Please design the handle that the fingers squeeze on a pair of locking pliers. Datum is its front pivot B; y runs towards the free end, and the other handle lies on the -x side.

- B: joins a 7 mm thick jaw, 5.85 mm pin, 5.9 kN.
- C at (-11.2, 19.4): joins a 4 mm thick link, 5.85 mm pin, 5.9 kN. The link must be guided sideways. It swings 55° from locked to open, where a spur reaching 12.3 mm from C has to be stopped by this part.
- R at (-11.9, 69.8): carries a release lever 8.2 mm wide on a 2.85 mm pin. The lever's nose rests on this part near (-5.1, 47), and its tail is pressed towards it from the -x side.

A hand squeezes with 200 N about 95 mm from B. The whole tool must pass an 18 mm gap. It gets oily and damp. We build 200,000 a year.

Three neighbours of different widths share one channel, so its width changes along its length. Pressed from 1.5 mm 16MnCr5, it is 7.2 mm inside at the ears for the jaw and 4.2 mm at the waist, which leaves the link 0.1 mm each side. It then widens to 8.6 mm for the lever. Outside, the grip is 11.6 mm wide, with a rounded back for the palm and fingers.

At C the pin bears on two 1.5 mm walls: 5,900/(2 × 1.5 × 5.85) = 336 MPa. Case hardening protects those holes from wear.

The floor passes 11.9 mm from C, so a spur reaching 12.3 mm cannot get by and the opening ends there.

The walls are deep round the pivots and run down towards the tail, which leaves the lever's end free for a finger. The channel stays open on one side, so it presses without undercuts. The holes are pierced after forming, and the part is nickel plated.

The part in FreeCAD (millimetres):

```python
"""Moving handle."""

import math

import FreeCAD as App
import Part
from FreeCAD import Vector

SHEET = 1.5
WEB, LINK_T, SIDE_PLAY = 7, 4, 0.1  # the moving jaw and the link, between the handles' walls
TANG = WEB + 2 * SIDE_PLAY  # the width between the ears: the moving jaw and its play
EAR = TANG / 2 + SHEET
WAIST = LINK_T / 2 + SIDE_PLAY + SHEET  # half of the moving handle's width over the link
PIN = 6
SMALL_PIN = 3
C_ON_HANDLE = (-11.2, 19.4)
R_ON_HANDLE = (-11.9, 69.8)
OPEN_DEPTH = 40  # deeper than the walls reach, so that the channel is open
HANDLE_HALF, HANDLE_CORNER = 5.8, 4.5
EAR_END, WAIST_START, WAIST_END, GRASP_START = (7.2, 7, EAR), (9, 6.4, WAIST), (25, 1, WAIST), (47, -3.6, HANDLE_HALF)
CHANNEL = [[(-8, 16, EAR), EAR_END], [EAR_END, WAIST_START], [WAIST_START, WAIST_END],
           [WAIST_END, (30, -0.6, 3.85), (36, -2.2, 4.7), (42, -3.3, 5.55), GRASP_START],
           [GRASP_START, *[(y, x, HANDLE_HALF) for y, x in ((53, -3.4), (62, -2.3), (75, -0.4), (90, 1.7), (110, 3.2), (130, 2.7))]]]
HANDLE_EDGE = [(14, 9), (2.5, 9, 2), (6.1, 2.2, 6), (6.1, -6.1, 6), (-3.5, -6.1, 6), (-18.4, 20.5, 12),
               (-15.3, 73, 14), (-3.8, 95, 55), (-0.6, 124.6, 4), (14, 127)]
KNOB_D = 16


def outline(corners):
    """A face from its corners."""
    points = [Vector(c[0], c[1], 0) for c in corners]
    bends = []
    for i, (x, y, *radius) in enumerate(corners):
        corner = points[i]
        if not radius:
            bends.append([corner])
            continue
        r = radius[0]
        back = (points[i - 1] - corner).normalize()
        ahead = (points[(i + 1) % len(points)] - corner).normalize()
        half = back.getAngle(ahead) / 2
        reach = r / math.tan(half)
        middle = corner + (back + ahead).normalize() * (r / math.sin(half) - r)
        bends.append([corner + back * reach, middle, corner + ahead * reach])
    edges = []
    for before, bend in zip(bends[-1:] + bends[:-1], bends):
        edges.append(Part.LineSegment(before[-1], bend[0]).toShape())
        if len(bend) == 3:
            edges.append(Part.Arc(*bend).toShape())
    return Part.Face(Part.Wire(edges))


def channel_section(y, back, half, wall=0):
    """A section of the moving handle, less wall; at the ears' step it lies further forward, to keep the thickness."""
    x, z, corner = back - wall, half - wall, min(HANDLE_CORNER, half - 0.05) - wall
    y -= wall / 3 if y <= WAIST_START[0] else 0
    inset = corner * (1 - math.sqrt(0.5))
    a = Vector(-OPEN_DEPTH + wall, y, -z)
    b = Vector(x - corner, y, -z)
    c = Vector(x, y, -z + corner)
    d = Vector(x, y, z - corner)
    e = Vector(x - corner, y, z)
    f = Vector(-OPEN_DEPTH + wall, y, z)
    curves = [
        Part.LineSegment(a, b),
        Part.Arc(b, Vector(x - inset, y, -z + inset), c),
        Part.LineSegment(c, d),
        Part.Arc(d, Vector(x - inset, y, z - inset), e),
        Part.LineSegment(e, f),
        Part.LineSegment(f, a),
    ]
    return Part.Wire([curve.toShape() for curve in curves])


def handle_body(wall):
    """The moving handle as a solid, or with wall the room in it: ears stepped out to the jaw, a waist at the link, a wider grip."""
    lofts = [Part.makeLoft([channel_section(*row, wall=wall) for row in rows], True, False, False, 8) for rows in CHANNEL]
    return lofts[0].multiFuse(lofts[1:])


def pin(position, diameter):
    """A pin through both walls."""
    return Part.makeCylinder(diameter / 2, 2 * KNOB_D, Vector(position[0], position[1], -KNOB_D))


edge = outline(HANDLE_EDGE).translated(Vector(0, 0, -KNOB_D)).extrude(Vector(0, 0, 2 * KNOB_D))
pins = [pin((0, 0), PIN), pin(C_ON_HANDLE, PIN)]
small_pin = pin(R_ON_HANDLE, SMALL_PIN)

result = handle_body(0).cut(handle_body(SHEET)).common(edge).cut(pins).cut(small_pin)
Part.show(result)
```
